- Holds the inner end of a drone arm's carbon spar between two horizontal plates.
- Spar: 40 mm outside diameter. Its axis passes through the aircraft's centre (the datum) and rises outward at 3 degrees. It ends 95 mm from the centre.
- Lower plate: top face 25 mm below the datum. Upper plate: underside 31 mm above it.
- Each plate has four M3 screws for this part, 100 and 136 mm out from the centre and 23 mm to either side of the spar.
- Worst load: 65 N upward at 776 mm from the centre, which is 43 N m midway between the screws. In flight it swings with every rotor turn, so fatigue counts.
- Leads run through the spar and must stay free.
- Yearly need: 1,800, at six an aircraft.

With 1,800 a year of one section, an extrusion in 6063-T6 saves most of the cutting. The profile is a ring round the spar between two upright webs, 1.3 mm thick, with a rail at each web end for the screws. Milling then opens the seat to 40.3 mm, which leaves 0.15 mm for adhesive, and cuts both plate faces at 3 degrees to the spar.

The plates share 43 N m over 56 mm, about 770 N, or 190 N a screw. The M3 holes run right through the rails, which are 5 to 7 mm thick there.

Between the screws the rails are notched 7.5 mm deep to save mass. The notches have 10 mm root radii, because a sharp corner there would put the swinging load into the thin web at one point. A 2.5 mm radius joins each rail to its web. Windows of 27 x 34 mm through the top and bottom of the ring save more, and leave about 3,700 mm2 of bond.

The part in FreeCAD (millimetres):

```python
"""Saddle. x runs along the spar; the faces for deck and tray lie level in the hull."""

import math
import FreeCAD as App
import Part
from FreeCAD import Vector

DIHEDRAL = 3
KEEL_Z = -48
SPAR_D = 40
SPAR_BOND = 0.15
SADDLE_X, SADDLE_WALL, SADDLE_CUSP = (95, 141), 1.3, 1
RAIL_Y, RAIL_Z, RAIL_STOCK = 26, (-25, 18.5), (-33, 26.5)  # the rails' outer side, their roots, and their faces as extruded
RAIL_FILLET = 2.5  # between each rail and its web
SADDLE_SCREW_R = (100, 136)
SADDLE_SCREW_Y = 23
SADDLE_TAP = 10
NOTCH_FLAT, NOTCH_ROOT, NOTCH_DEPTH = 8, 10, 7.5  # the notches' round roots lead the screws' load into the webs
RING_WINDOW, RING_WINDOW_DEPTH = (27, 34, 6), 22
SPAR_SEAT = SPAR_D / 2 + SPAR_BOND
FOOT_SPACER = (3.2, 7, 2)
RIB_H = 20
SHEET_T = 1
DECK_Z = KEEL_Z + FOOT_SPACER[2] + RIB_H
TRAY_Z = 31
FLIP = App.Placement(Vector(0, 0, 0), App.Rotation(Vector(1, 0, 0), 180))
SADDLE_SCREWS = [(r, side * SADDLE_SCREW_Y) for r in SADDLE_SCREW_R for side in (-1, 1)]
DECK_TOP = DECK_Z + SHEET_T
SADDLE_MID = sum(SADDLE_SCREW_R) / 2


def saddle_section(bore):
    """A ring between two webs, each of which ends in a rail at the top and at the bottom."""
    outer = SPAR_SEAT + SADDLE_WALL
    ring = outer - 0.01

    # centre of the cusp fillet, its middle, and where it meets the ring
    cusp_x = SPAR_SEAT - SADDLE_CUSP
    cusp = Vector(cusp_x, math.sqrt((ring + SADDLE_CUSP) ** 2 - cusp_x ** 2), 0)
    inward = cusp * (-1 / cusp.Length)
    middle = cusp + (inward + Vector(1, 0, 0)).normalize() * SADDLE_CUSP
    touch = cusp + inward * SADDLE_CUSP
    bend = RAIL_FILLET * (1 - math.sqrt(0.5))

    # counterclockwise from the foot of the right web
    edges = []
    for up, root, face in zip((1, -1), RAIL_Z[::-1], RAIL_STOCK[::-1]):
        for side in (up, -up):
            rail = [
                Vector(side * (outer + RAIL_FILLET), root, 0),
                Vector(side * RAIL_Y, root, 0),
                Vector(side * RAIL_Y, face, 0),
                Vector(side * SPAR_SEAT, face, 0),
                Vector(side * SPAR_SEAT, up * cusp.y, 0),
            ]
            corner = [Part.Arc(Vector(side * outer, root - up * RAIL_FILLET, 0),
                               Vector(side * (outer + bend), root - up * bend, 0),
                               rail[0]).toShape()]
            corner += [Part.makeLine(a, b) for a, b in zip(rail, rail[1:])]
            corner.append(Part.Arc(rail[-1],
                                   Vector(side * middle.x, up * middle.y, 0),
                                   Vector(side * touch.x, up * touch.y, 0)).toShape())
            if side == up:
                low, high = RAIL_Z[0] + RAIL_FILLET, RAIL_Z[1] - RAIL_FILLET
                edges.append(Part.makeLine(Vector(side * outer, low, 0), Vector(side * outer, high, 0)))
                edges.extend(corner)
                edges.append(Part.Arc(Vector(side * touch.x, up * touch.y, 0),
                                      Vector(0, up * ring, 0),
                                      Vector(-side * touch.x, up * touch.y, 0)).toShape())
            else:
                edges.extend(reversed(corner))

    outline = Part.Wire(edges)
    hole = Part.Wire([Part.makeCircle(bore)])
    return Part.makeFace([outline, hole], "Part::FaceMakerBullseye")


def notch():
    """A slot across both webs, its root NOTCH_DEPTH below the face."""
    x, y, z = NOTCH_FLAT / 2, -RAIL_Y, NOTCH_ROOT - NOTCH_DEPTH
    left, right = SADDLE_MID - x, SADDLE_MID + x
    low, high = z - NOTCH_ROOT, z + NOTCH_ROOT
    slot = Part.Wire([
        Part.makeLine(Vector(left, y, low), Vector(right, y, low)),
        Part.Arc(Vector(right, y, low), Vector(right + NOTCH_ROOT, y, z), Vector(right, y, high)).toShape(),
        Part.makeLine(Vector(right, y, high), Vector(left, y, high)),
        Part.Arc(Vector(left, y, high), Vector(left - NOTCH_ROOT, y, z), Vector(left, y, low)).toShape(),
    ])
    return Part.Face(slot).extrude(Vector(0, 2 * RAIL_Y, 0))


def ring_window():
    """A pocket with round corners, down from the face into the ring."""
    length, width, radius = RING_WINDOW
    box = Part.makeBox(length, width, RING_WINDOW_DEPTH,
                       Vector(SADDLE_MID - length / 2, -width / 2, -RING_WINDOW_DEPTH))
    corners = [e for e in box.Edges if math.isclose(e.Length, RING_WINDOW_DEPTH, abs_tol=1e-6)]
    return box.makeFillet(radius, corners)


saddle = saddle_section(SPAR_SEAT).extrude(Vector(0, 0, SADDLE_X[1] - SADDLE_X[0]))
# section x to y, section y to z, extrusion along x
upright = App.Placement(Vector(SADDLE_X[0], 0, 0), App.Rotation(Vector(1, 1, 1), 120))
saddle = saddle.transformed(upright.toMatrix())

level = App.Placement(Vector(0, 0, 0), App.Rotation(Vector(0, 1, 0), DIHEDRAL))
tray_face = level * App.Placement(Vector(0, 0, TRAY_Z), App.Rotation())
deck_face = level * App.Placement(Vector(0, 0, DECK_TOP), App.Rotation()) * FLIP
for face in (tray_face, deck_face):
    tools = [Part.makeBox(100, 100, 20, Vector(SADDLE_MID - 50, -50, 0)), notch(), ring_window()]
    for x, y in SADDLE_SCREWS:
        tools.append(Part.makeCylinder(1.5, SADDLE_TAP, Vector(x, y, 0), Vector(0, 0, -1)))
    for tool in tools:
        saddle = saddle.cut(tool.transformed(face.toMatrix()))

result = saddle.removeSplitter()
Part.show(result)
```
